Each contact disc of a vacuum interrupter sits on the rim of a copper cup whose wall is slit into a coil. The slit wall is too springy for the closing blow, so a strut is needed in the middle of the cup.

- The cup's floor is the datum. It has a 20 mm hole, of which the upper 3 mm are free for the strut.
- The disc's back lies 11 mm above the floor. The cup's bore is 42 mm.
- Load: 2,400 N of contact force, and a blow at each of 10,000 closings.
- Current must keep to the cup's wall, which has about 0.8 microohm; the strut may take a few per cent at most.
- Brazing heat in a vacuum furnace, then high vacuum for life.
- Yearly need: 12,000.

The strut has to be stiff and yet a poor conductor, because current that takes the short way through it is lost to the coil. Stainless steel has some forty times the resistance of copper, and 304L stands both furnace and vacuum.

A waist does the rest. Over 7 mm the strut narrows to 10 mm, which gives 0.72 x 0.007/78.5 = 64 microohms against the cup's 0.8, so only about 1% of the current passes. The waist still carries the full contact force with 2,400/78.5 = 31 MPa.

At both ends a flange of 24 mm, 2 mm thick, spreads the load. On the soft copper floor the ring outside the 20 mm hole has 138 mm², so it presses with 17 MPa.

A spigot of 19.95 mm, 3 mm long, centres the strut in the hole. All this is turned from bar, and a second chucking faces the strut to its height, on which the disc's support depends.

CAD program (CadQuery, mm):

```python
"""Contact support."""

import cadquery as cq

RUN = 0.05  # off the spigot's diameter, so that it enters the cup's hole
CONTACT_SPIGOT = 1
SUPPORT_D, SUPPORT_WAIST, SUPPORT_FLANGE = 24, 10, 2
COIL_CUP_H = 18
COIL_CUP_FLOOR = 6
SPIGOT_D, SPIGOT_L = 20, 3


def groove(root, z, width):
    """The ring to cut away for a groove round the z axis, from z on."""
    return cq.Workplane("XY", origin=(0, 0, z)).circle(2 * root).circle(root / 2).extrude(width)


def end_rims(part):
    """The outer edges of both ends of a piece that lies along z."""
    return part.faces("<Z or >Z").edges()


SUPPORT_L = COIL_CUP_H - COIL_CUP_FLOOR - CONTACT_SPIGOT
SUPPORT_GROOVE = (SUPPORT_WAIST, SUPPORT_FLANGE, SUPPORT_L - 2 * SUPPORT_FLANGE)


def stepped(*steps, edge=0.5):
    """A turned piece along z from (diameter, from, to) steps."""
    piece = cq.Workplane("XY")
    for diameter, start, end in steps:
        piece = (
            piece.copyWorkplane(cq.Workplane("XY", origin=(0, 0, start)))
            .circle(diameter / 2)
            .extrude(end - start)
        )
    return end_rims(piece).chamfer(edge)


support = stepped(
    (SPIGOT_D - RUN, SPIGOT_L - COIL_CUP_FLOOR, 0), (SUPPORT_D, 0, SUPPORT_L)
).cut(groove(*SUPPORT_GROOVE))

result = support
```
